- Two of these sit on the ends of a stepper motor's core. They keep the coil ends off the steel and in place.
- Datum: core end z = 0, motor axis.
- Core: eight poles 45° apart, 2.4 mm wide with their coating. The slots between them run from 9.05 mm out to an octagon 24.3 mm across flats, flats facing the poles.
- Coil ends: 0.37 mm wire, rising to z = 3.4. A winding needle needs a 0.9 mm lane along the middle of each slot.
- End cap: octagonal cavity 25.9 mm across flats, round a 16.5 mm boss.
- Circuit board: underside at z = 3.5.
- Four terminal pins, 0.45 mm square, 12.4 mm from the axis at ±22.5° and ±67.5° from the lead side, from z = 0.6 to 4.6. They are pressed in at one end of the motor only.
- Heat: 130 °C.
- 40,000 a year.

Thin walls, posts and pegs in an insulating material, 40,000 times a year, mean injection moulding. Heat-stabilised nylon suits the heat and flows into 0.6 mm walls.

An outer rim and inner cheeks, both 3.5 mm high, hold the coil ends between them, and the rim carries the board. Over each pole runs a bridge 2.4 mm wide and 0.8 mm high. Its 0.7 mm rounding leads the wire over the core's edge.

The cheeks are open 1.8 mm at every slot for the needle. Eight tapered spigots, 1.5 mm long, find the slots' outer corners and locate the piece.

Four posts have 0.55 mm round holes for the square pins. Only the pins' corners cut in, which keeps the posts from splitting. Both ends use the same moulding.

The gate sits on a flat at one corner, so its stub stays clear of the cap. Everything parts at the face on the core.

The model, in CadQuery:

```python
"""Insulator. Lies on the stack's end at z = 0; tapered spigots find the slots' outer corners."""

from math import cos, radians, sin, tan
import cadquery as cq

FRAME = 28
DRAFT_PLASTIC = 0.5
POLES = 8
POLE_W, SHOE, YOKE, SLOT_MOUTH = 2.2, 8.95, 12.25, 1.8
POLE_ANGLE = 360 / POLES
SLOT_COAT = 0.1
BRIDGE_W, BRIDGE_H, BRIDGE_R = POLE_W + 2 * SLOT_COAT, 0.8, 0.7
COIL_IN = SHOE + SLOT_COAT
COIL_OUT = YOKE - SLOT_COAT
COIL_END = 2.6
NEEDLE_LANE = 0.9
RIM_W, RIM_H = 0.6, BRIDGE_H + COIL_END + 0.1
POST_D, POST_R, POST_BACK, POST_H = 1.5, 12.4, 13.3, 2.3
SPIGOT_R, SPIGOT_L = 12.6, 1.5
GATE_ANGLE = 180 + POLE_ANGLE / 2
PIN_FOOT = 0.6
PIN_HOLE = 0.55
LEADS = {"A+": "black", "B+": "red", "A-": "green", "B-": "blue"}
ON_BASE = (True, True, False)
OUTWARD = (False, True, False)
DRAFT = RIM_H * tan(radians(DRAFT_PLASTIC))  # what each face of a wall leans over the rim's height


def polar(radius, angle, z=0):
    return radius * cos(radians(angle)), radius * sin(radians(angle)), z


def pin_places():
    """On the four posts, which stand toward the lead side (+X), in the order of the leads."""
    return [polar(POST_R, (1.5 - i) * POLE_ANGLE) for i in range(len(LEADS))]


def octagon(apothem):
    return cq.Sketch().regularPolygon(apothem / cos(radians(POLE_ANGLE / 2)), POLES, POLE_ANGLE / 2)


def turned(part, angle):
    return part.rotate((0, 0, 0), (0, 0, 1), angle)


# rim and cheeks, between which the coil ends lie
rim = (
    cq.Workplane()
    .placeSketch(octagon(COIL_OUT + RIM_W).vertices().fillet(1))
    .extrude(RIM_H, taper=DRAFT_PLASTIC)
)
inside = (
    cq.Workplane()
    .placeSketch(
        octagon(COIL_OUT),
        octagon(COIL_OUT + DRAFT).moved(cq.Location(cq.Vector(0, 0, RIM_H))),
    )
    .loft(ruled=True)
)
cheeks = (
    cq.Workplane("XZ")
    .polyline([
        (COIL_IN - RIM_W, 0),
        (COIL_IN, 0),
        (COIL_IN - DRAFT, RIM_H),
        (COIL_IN - RIM_W + DRAFT, RIM_H),
    ])
    .close()
    .revolve(360, (0, 0, 0), (0, 1, 0))
)
# A strip along the middle of each slot
slot = (
    cq.Workplane("YZ")
    .polyline([
        (-SLOT_MOUTH / 2, 0),
        (SLOT_MOUTH / 2, 0),
        (SLOT_MOUTH / 2 + DRAFT, RIM_H),
        (-SLOT_MOUTH / 2 - DRAFT, RIM_H),
    ])
    .close()
    .extrude(POST_R)
)
for i in range(POLES):
    cheeks = cheeks.cut(turned(slot, (i + 0.5) * POLE_ANGLE))
insulator = rim.cut(inside).union(cheeks)

# rounded, it leads the wire over the pole's edges
bridge = (
    cq.Workplane(origin=(COIL_IN - RIM_W / 2, 0, 0))
    .box(COIL_OUT - COIL_IN + RIM_W, BRIDGE_W, BRIDGE_H, centered=OUTWARD)
    .edges("|X and >Z")
    .fillet(BRIDGE_R)
)
for i in range(POLES):
    insulator = insulator.union(turned(bridge, i * POLE_ANGLE))

# The insulator's posts for the terminal pins
post = (
    cq.Workplane(origin=(POST_R, 0, 0))
    .circle(POST_D / 2)
    .extrude(POST_H)
    .union(
        cq.Workplane(origin=(POST_R, 0, 0))
        .box(POST_BACK - POST_R, POST_D, POST_H, centered=OUTWARD)
    )
)
for i in range(len(LEADS)):
    insulator = insulator.union(turned(post, (i - 1.5) * POLE_ANGLE))

# rib behind the gate, and a flat that keeps its vestige off the cap
rib = cq.Workplane(origin=(POST_BACK - 1, 0, 0)).box(1, NEEDLE_LANE, RIM_H, centered=OUTWARD)
flat = cq.Workplane(origin=(POST_BACK, 0, 0)).box(1, FRAME, RIM_H, centered=OUTWARD)
insulator = insulator.union(turned(rib, GATE_ANGLE)).cut(turned(flat, GATE_ANGLE))

spigot = (
    cq.Workplane(origin=(SPIGOT_R, 0, 0))
    .box(2 * (POST_BACK - SPIGOT_R), NEEDLE_LANE, BRIDGE_H, centered=ON_BASE)
    .union(
        cq.Workplane(
            obj=cq.Solid.makeCone(
                NEEDLE_LANE / 2 - 0.15, NEEDLE_LANE / 2, SPIGOT_L, cq.Vector(SPIGOT_R, 0, -SPIGOT_L)
            )
        )
    )
)
for i in range(POLES):
    insulator = insulator.union(turned(spigot, (i + 0.5) * POLE_ANGLE))

pin_holes = (
    cq.Workplane(origin=(0, 0, POST_H))
    .pushPoints(pin_places())
    .circle(PIN_HOLE / 2)
    .extrude(-(POST_H - PIN_FOOT))
)
result = insulator.cut(pin_holes)
```
